A folding screen has to stay at any angle by friction in its two hinges, and this is the leaf that turns with the screen. It rides on a shaft 5.96 mm in diameter with two flats 4.46 mm apart, and rubs on hardened steel plates with a 6.1 mm bore that stand still. Disc springs press the stack with 1,000 N; the faces are greased, with friction of about 0.12. A leaf that rubs on both faces should hold at least 1 N m, and free play on the shaft shows up as wobble at the screen's edge. A fixed cover lies 6.8 mm from the shaft's axis. Five leaves go in each hinge, two hinges in each of 2,000 units: 20,000 a year.

Torque here depends on the rubbing radius, so I use most of the room: 12.4 mm outside diameter, 0.6 mm clear of the cover. With a 6.1 mm bore and even pressure the effective friction radius is 4.8 mm, and two faces hold 2 x 1,000 x 0.12 x 4.8 mm = 1.15 N m. At 10 mm outside diameter it would be just under 1 N m.

That torque goes into the shaft through the ends of two short flats, about 4 mm long, so the leaf must be hard. I blank it from hardened spring steel strip, 0.8 mm thick, blacken it and grease it; 20,000 a year pays for a compound die, which pierces and blanks in one stroke.

The flats of the hole are 4.52 mm apart, 0.06 mm over the shaft's. That still lets the leaf turn about 0.9 degrees either way, the price of a part that slips on by hand.

The model, in FreeCAD:

```python
"""Friction washer."""

import FreeCAD as App
import Part
from FreeCAD import Vector

WASHER_T = 0.8
SHAFT_D = 6
SHAFT_FLATS = 4.5
WASHER_FLATS = SHAFT_FLATS + 0.02  # a close fit, against backlash
EYE_R = 6.2


def keyed_hole(d, flats):
    flat_sides = Part.makeBox(
        2 * SHAFT_D, flats, WASHER_T, Vector(-SHAFT_D, -flats / 2, 0)
    )
    return Part.makeCylinder(d / 2, WASHER_T).common(flat_sides)


washer = Part.makeCylinder(EYE_R, WASHER_T).cut(
    keyed_hole(SHAFT_D + 0.1, WASHER_FLATS)
)

result = washer
Part.show(result)
```
